This is the plasma chamber's floor; 20 a year. Sizes in mm from top face and wafer axis, y rearward.

**Underneath:** four 20 mm posts, M6, at (±150, ±130). Pump flange at (0, 100): bore 40.5, M5 on 64. Gauge, G1/4, at (−89, 0). Two switches, G1/8, at radius 89, 205° and 335°. Water, G1/8, at (±115, 105). Earth, M4, here and on the left edge.

**On top:** chuck ring 160/120, seal 148; liner 206/196; tilting chamber 250 square, seal 224. Seal cords 3.5. Clamp bolts, M6, at (±152, ±95); 3 mm stop pins at (±161, ±104.5) and (±142.5, ±86). Hinge, M5, at x −152, y ±59.2 and ±70.2.

**Through it:** heater leads and pin lift, 112 across. Four M4 chuck screws on 131, sprung to 1.3 kN each, shift 0.35 when hot.

Above are vacuum and oxygen atoms. The chuck leaks 400 W into 4 L/min of water.

Heat, vacuum and a crowd of ports meet in one plate. Aluminium 6061-T6 leads the heat to the water, and hard anodising protects it from oxygen atoms. That coat insulates, so both earth threads and the lug seats round them are masked and stay bare. The plate is milled on both faces.

The waterway is three gun drillings in a U, plugged at the edges. The water warms by 400/(0.067 × 4190) = 1.4 K. At 25 mm thick, the plate keeps 4.3 mm between the 11 mm bores and the chamber's seal groove.

The pump's 40.5 mm bore is wider than the 18 mm gap between chuck ring and liner. It therefore stops 8 mm below the top, and a slot of 36 × 14 mm, 12 mm deep, leads into it.

Seal grooves 2.7 mm deep squeeze the 3.5 mm cords by 23%. The chamber's groove is in this plate, so its ring stays put when the chamber tilts. A 2 mm groove locates the liner.

The chuck screws have 5 mm holes, whose 0.5 mm of play covers the 0.35 mm shift. The 118 mm middle bore leaves 3 mm round the heater leads.

CAD program (FreeCAD, mm):

```python
"""Base plate."""

import math

import FreeCAD as App
import Part
from FreeCAD import Vector

RIGHT, LEFT, BACK = Vector(1, 0, 0), Vector(-1, 0, 0), Vector(0, 1, 0)
UP, DOWN = Vector(0, 0, 1), Vector(0, 0, -1)
PITCH = {3: 0.5, 4: 0.7, 5: 0.8, 6: 1, 8: 1.25, 12: 1.75}
CLEAR = {3: 3.4, 4: 4.5, 5: 5.5, 6: 6.6}
G8, G8_PITCH, G8_CORE, G8_DEPTH = 9.73, 0.907, 8.8, 7.5  # pipe thread G1/8
G4, G4_PITCH, G4_CORE, G4_DEPTH = 13.16, 1.337, 11.8, 12  # pipe thread G1/4
KF_BORE = 40.5
GROOVE = {2.5: (3.4, 1.9), 3: (4, 2.3), 3.5: (4.7, 2.7)}  # O-ring cord: width and depth of its face groove


def spot(x, y, z, way=UP):
    """A point on the surface and the way that the surface faces there."""
    return Vector(x, y, z), way


def pair(half, middle=0):
    return (middle - half, middle + half)


def grid(xs, ys, z, way=UP):
    return [spot(x, y, z, way) for x in xs for y in ys]


def polar(radius, angle):
    return radius * math.cos(math.radians(angle)), radius * math.sin(math.radians(angle))


def circle(across, count, z, way=UP, start=0, at=(0, 0)):
    places = []
    for k in range(count):
        x, y = polar(across / 2, start + 360 * k / count)
        places.append(spot(at[0] + x, at[1] + y, z, way))
    return places


STATION_GRIP = 5
BASE_W = 340
BASE_L = 290
BASE_T = 25
BASE_BORE = 118
BASE_STANDS, BASE_EARTH = grid(pair(150), pair(130), 0), spot(85, 40, -BASE_T, DOWN)
WATER_X, WATER_Y = 115, -115
WATER_BORES, WATER_DEPTHS = (11, 11, 10.5), (BASE_L / 2 - WATER_Y + 7, BASE_L / 2 - WATER_Y + 7, BASE_W / 2 + WATER_X)
WATER_PLUGS = grid(pair(WATER_X), [BASE_L / 2], -BASE_T / 2, BACK) + [spot(BASE_W / 2, WATER_Y, -BASE_T / 2, RIGHT)]
WATER_PORTS = grid(pair(WATER_X), [105], -BASE_T, DOWN)
PUMP_SLOT, PUMP_SLOT_DEPTH, PORT_R = (36, 14), 12, 89
PUMP_PORT, GAUGE_PORT = spot(0, 100, -BASE_T, DOWN), spot(-PORT_R, 0, -BASE_T, DOWN)
SWITCH_PORTS = [spot(*polar(PORT_R, a), -BASE_T, DOWN) for a in pair(65, 270)]
SWITCH_PORT_BORE = 6
PORT_SCREWS = circle(64, 4, -BASE_T, DOWN, start=45, at=(0, 100))
CHUCK_SEAL = 148
CHUCK_SCREWS = circle(131, 4, -BASE_T, DOWN, start=45)
CHUCK_SCREW_HOLE = 5  # long screws in wide holes bend by the 0.35 that the hot chuck grows
LINER_OD = 206
LINER_ID = 196
LINER_SEAT = 2
LINER_GROOVE = ((LINER_OD + LINER_ID) / 2, (LINER_OD - LINER_ID) / 2 + 1)  # mean diameter, width
BODY_SEAL = 224
CLAMP_X = 152
CLAMP_Y = 95
CLAMPS = grid(pair(CLAMP_X), pair(CLAMP_Y), 0)
CLAMP_STOPS = [spot(side * (CLAMP_X + out), end * (CLAMP_Y + along), 0) for side in (-1, 1) for end in (-1, 1)
               for out, along in ((9, 9.5), (-9.5, -9))]  # shut, open
TILT_X = -152
TILT_LEAF_W = 60
TILT_BLOCK_SCREWS = [spot(TILT_X, side * (TILT_LEAF_W / 2 + 0.2 + y), 0) for side in (-1, 1) for y in (29, 40)]
TILT_EARTH = spot(-BASE_W / 2, 50, -BASE_T / 2, LEFT)  # the bond across the hinge


def drill(part, places, across, depth):
    for point, way in places:
        part = part.cut(Part.makeCylinder(across / 2, depth, point, way * -1))
    return part


def dowel_hole(part, places, across, depth):
    """Reamed blind; the drill before the reamer goes deeper."""
    part = drill(part, places, across, depth)
    return drill(part, places, across - 0.2, depth + 0.5)


def tap(part, places, size, depth):
    """A blind metric thread, with its core hole three pitches deeper."""
    part = drill(part, places, size, depth)
    return drill(part, places, size - PITCH[size], depth + 3 * PITCH[size])


def pipe_port(part, places):  # G1/8
    part = drill(part, places, G8, G8_DEPTH)
    return drill(part, places, G8_CORE, G8_DEPTH + 3 * G8_PITCH)


def ring_groove(part, mean, wide, deep):
    outside = Part.makeCylinder((mean + wide) / 2, deep, Vector(0, 0, -deep))
    inside = Part.makeCylinder((mean - wide) / 2, deep, Vector(0, 0, -deep))
    return part.cut(outside.cut(inside))


def seal_groove(part, mean, cord):
    wide, deep = GROOVE[cord]
    return ring_groove(part, mean, wide, deep)


def slot(size, z0, z1, at):
    """A rectangle with fully round ends along x, extruded from z0 to z1."""
    x, y = at
    r = size[1] / 2
    half = size[0] / 2 - r
    a, b = Vector(x - half, y - r, z0), Vector(x + half, y - r, z0)
    c, d = Vector(x + half, y + r, z0), Vector(x - half, y + r, z0)
    outline = Part.Wire([
        Part.LineSegment(a, b).toShape(),
        Part.Arc(b, Vector(x + half + r, y, z0), c).toShape(),
        Part.LineSegment(c, d).toShape(),
        Part.Arc(d, Vector(x - half - r, y, z0), a).toShape(),
    ])
    return Part.Face(outline).extrude(Vector(0, 0, z1 - z0))


def stand_holes(part, stands, thick):
    part = drill(part, stands, CLEAR[6], thick)
    return drill(part, stands, 11, thick - STATION_GRIP)


base = Part.makeBox(BASE_W, BASE_L, BASE_T, Vector(-BASE_W / 2, -BASE_L / 2, -BASE_T))
base = base.makeFillet(6, [e for e in base.Edges if e.BoundBox.ZLength > BASE_T / 2])
base = drill(base, [spot(0, 0, 0)], BASE_BORE, BASE_T)
base = seal_groove(base, CHUCK_SEAL, 3.5)
base = ring_groove(base, *LINER_GROOVE, LINER_SEAT)
base = seal_groove(base, BODY_SEAL, 3.5)  # the ring stays here when the chamber is tilted
base = drill(base, CHUCK_SCREWS, CHUCK_SCREW_HOLE, BASE_T)
base = tap(base, [BASE_EARTH, TILT_EARTH], 4, 9)
base = base.cut(slot(PUMP_SLOT, -PUMP_SLOT_DEPTH, 0, (0, PORT_R)))
base = drill(base, [PUMP_PORT], KF_BORE, 17)
base = tap(base, PORT_SCREWS, 5, 10)
base = drill(base, [GAUGE_PORT], G4_CORE, BASE_T)
base = drill(base, [GAUGE_PORT], G4, G4_DEPTH)
for plug, across, depth in zip(WATER_PLUGS, WATER_BORES, WATER_DEPTHS):  # the waterway: three gun drillings in a U
    base = drill(base, [plug], across, depth)
base = pipe_port(base, WATER_PORTS + SWITCH_PORTS)
base = drill(base, SWITCH_PORTS, SWITCH_PORT_BORE, BASE_T)
base = drill(base, WATER_PLUGS, G4, G4_DEPTH)
base = drill(base, WATER_PLUGS, G4_CORE, G4_DEPTH + 3 * G4_PITCH)
base = stand_holes(base, BASE_STANDS, BASE_T)
base = tap(base, CLAMPS, 6, 13)
base = dowel_hole(base, CLAMP_STOPS, 3, 7)
base = tap(base, TILT_BLOCK_SCREWS, 5, 14)

result = base.removeSplitter()
Part.show(result)
```
